- The white outside of a delivery robot's left rail, from the wheel up to the head. It hides two uprights and the cables between them.
- Datum: floor and robot centre; "out" is the distance to the left, as one faces the robot.
- Liner and base covers: the cover meets them along a closed rim from 52 to 1,150 mm height, the liner above 312 mm and the base covers' sides below, with a gap of 0.5 mm that widens to about 4 mm where their corners round off. The rim is 396 mm wide at 122 mm height and about 200 mm at 1,000. It lies 236 mm out at 50 mm height and leans in 1°.
- Bumper: slides fore and aft beneath the rim, its top at 50 mm height.
- Liner screw seats: 232 mm out, 72 mm fore and aft, at 430, 800 and 1,020 mm height.
- Uprights: to 55 mm fore and aft, to 242 mm out, screw heads to 245, up to 1,085 mm height.
- Base posts: flats 225 mm out with M4 threads, 105 mm fore and aft, 100 mm up.
- A lidar scans at 171 mm height, through a slot of 163 to 180 mm that must run on to the side.
- Robot width: 600 mm at most.
- Chair knocks, wiping. 2,000 a year.

At over a metre long and curved both ways, this is a moulding: white ABS with a 3.5 mm wall. A nearly flat crown, 259.5 mm out at its foot, rolls down to the rim in a quarter ellipse. It covers the screw heads, and the shape leaves the mould sideways.

Filling it decides the gate. Fed at 600 mm height, the plastic flows about 550 mm each way; from one end it would be twice that. The feed is on the inside, where the clipped sprue stays hidden.

Six bosses meet the liner's seats and take 3.5 mm tapping screws from inside the rail. Their pilot holes get shallower upward, from 20 to 16 mm, so that they stay clear of the skin where the cover narrows. At the foot, two wells with 3 mm floors reach in to the base posts and take M4 screws from outside.

A rounded slot through the front edge, 21 mm high, carries on the lidar's view. A shallow groove over the wheel is styling.

The part in build123d (millimetres):

```python
"""Left cover."""

import math
from functools import cache
from build123d import *

WIDTH = 519
WALL = 3  # floors of the screw wells
DRAFT = 1
SEAM = 0.5
SIDES = (-1, 1)
CLEAR = {2: 2.4, 3: 3.4, 4: 4.5, 5: 5.5, 6: 6.6, 8: 9}  # ISO 273 medium
PILOT = 2.8
BOSS = 7.5
BASE_X = 235.5
BUMPER_TOP = 50
SKIRT_END = 125
BAND_TOP, SLOT_TOP = 163, 180
RAIL_RIM = [(0, 52), (80, 52), (150, 54), (187, 74), (198, 122), (197, 190), (184, 260), (156, 335), (128, 420), (114, 520),
            (108, 640), (105, 770), (102, 900), (100, 1000), (97, 1070), (80, 1120), (44, 1145), (0, 1150)]
RAIL_CROWN = [(0, 84), (58, 84), (110, 85), (132, 99), (139, 133), (139, 188), (131, 248), (110, 318), (82, 408), (68, 515),
              (62, 636), (59, 766), (56, 890), (54, 975), (51, 1022), (41, 1050), (22, 1063), (0, 1066)]
RAIL_X = BASE_X + SEAM  # the rim, at the bumper's top
CROWN_LEAN = 0.3
RAIL_WALL = 3.5
SPRUE_AT, SPRUE_D = (63, 600), 4.5  # the cover is fed in its middle, from inside
SWEEP, SWEEP_W, SWEEP_D = [(-70, 180), (-30, 255), (70, 290)], 5, 0.8  # the styling line over the wheel
LINER_WELL_X = 232
RAIL_SCREWS = [(s * 72, z) for s in SIDES for z in (430, 800, 1020)]
POST_AF, POST_CROSS_Z = 14, 100
SIDE_POST = (218, 105)


def tan(degrees):
    return math.tan(math.radians(degrees))


BACK = (0, 1, 0)
OUT = (1, 0, 0)
IN = (-1, 0, 0)


def peg(at, way, d, length, draft=0.0):
    """A round boss or hole, d across where it starts; it narrows by the draft."""
    plane = Plane(at, z_dir=way)
    return Solid.make_cone(d / 2, d / 2 - length * tan(draft), length, plane) if draft else Solid.make_cylinder(d / 2, length, plane)


def pad(plane, w, h, r, length, draft=0.0):
    """A rounded rectangle raised from a plane; it narrows by the draft."""
    with BuildPart() as body:
        with BuildSketch(plane):
            RectangleRounded(w, h, r) if r else Rectangle(w, h)
        extrude(amount=length, taper=draft)
    return body.part


def lean(z):
    """How far the base and the rails' rims have leant in at a height."""
    return (z - BUMPER_TOP) * tan(DRAFT)


def rail_outline(points, inset):
    """A closed outline (y, z) from its half, moved inward."""
    loop = [Vector(p) for p in points] + [Vector(-y, z) for y, z in points[-2:0:-1]]
    ways = [((b - p).normalized() + (p - a).normalized()).normalized() for a, p, b in zip(loop[-1:] + loop, loop, loop[1:] + loop[:1])]
    return [p + Vector(-way.Y, way.X) * inset for p, way in zip(loop, ways)]


def rail_wire(points):
    rim = rail_outline(RAIL_RIM, 0)
    steps = [(b - a).length ** 0.8 for a, b in zip(rim, rim[1:] + rim[:1])]
    return Wire([Edge.make_spline(points, periodic=True, parameters=[sum(steps[:k]) for k in range(len(steps) + 1)])])


@cache
def rail_body(inset=0.0):
    """The white cover's skin: a flat crown that rolls down to the rim in a quarter ellipse."""
    contours = []
    for angle in range(0, 91, 15):
        rise = math.sin(math.radians(angle))
        roll = 0.97 * (1 - math.cos(math.radians(angle))) + 0.03 * rise
        points = [a + (b - a) * roll for a, b in zip(rail_outline(RAIL_RIM, inset), rail_outline(RAIL_CROWN, 0))]
        contours.append(rail_wire([((RAIL_X - lean(p.Y) - inset / 3) * (1 - rise) + (WIDTH / 2 - inset - (p.Y - RAIL_CROWN[0][1]) * tan(CROWN_LEAN)) * rise,
                                    p.X, p.Y) for p in points]))
    return Solid.make_loft(contours)


COVER_SPRUE = (RAIL_X - lean(RAIL_RIM[-1][1]), *SPRUE_AT)


def make_right_cover():
    seat = SIDE_POST[0] + POST_AF / 2
    with BuildPart() as room:
        add(rail_body(RAIL_WALL))
        for y, z in RAIL_SCREWS:  # bosses for the screws from the liner
            add(peg((LINER_WELL_X, y, z), OUT, BOSS, 40, -0.5), mode=Mode.SUBTRACT)
    with BuildPart() as cover:
        add(rail_body())
        add(room.part, mode=Mode.SUBTRACT)
        add(peg(COVER_SPRUE, OUT, SPRUE_D, 38, -DRAFT))  # the clipped sprue
        for y, z in RAIL_SCREWS:
            add(peg((LINER_WELL_X, y, z), OUT, PILOT, 22 - z // 170, 0.5), mode=Mode.SUBTRACT)
        for s in SIDES:  # wells for the screws into the deck posts
            y = s * SIDE_POST[1]
            add(peg((seat, y, POST_CROSS_Z), OUT, 14.5, WIDTH / 2 - 2 - seat, -DRAFT))
            add(peg((seat + WALL, y, POST_CROSS_Z), OUT, 10, 40, -DRAFT), mode=Mode.SUBTRACT)
            add(peg((seat, y, POST_CROSS_Z), OUT, CLEAR[4], WALL), mode=Mode.SUBTRACT)
        slot = Plane((WIDTH / 2 + 1, -SKIRT_END - 75, (BAND_TOP + SLOT_TOP) / 2 - 1), x_dir=BACK, z_dir=IN)
        add(pad(slot, 110, SLOT_TOP - BAND_TOP + 4, 9, 35, 3), mode=Mode.SUBTRACT)  # the lidar slot runs out here
        with BuildSketch(Plane((WIDTH / 2 + RAIL_CROWN[0][1] * tan(CROWN_LEAN) - SWEEP_D, 0, 0), BACK, (1, 0, tan(CROWN_LEAN)))):
            SlotArc(Edge.make_three_point_arc(*SWEEP), SWEEP_W)
        extrude(amount=2 * SWEEP_D, dir=OUT, mode=Mode.SUBTRACT)
    return cover.part


result = mirror(make_right_cover(), Plane.YZ)
```
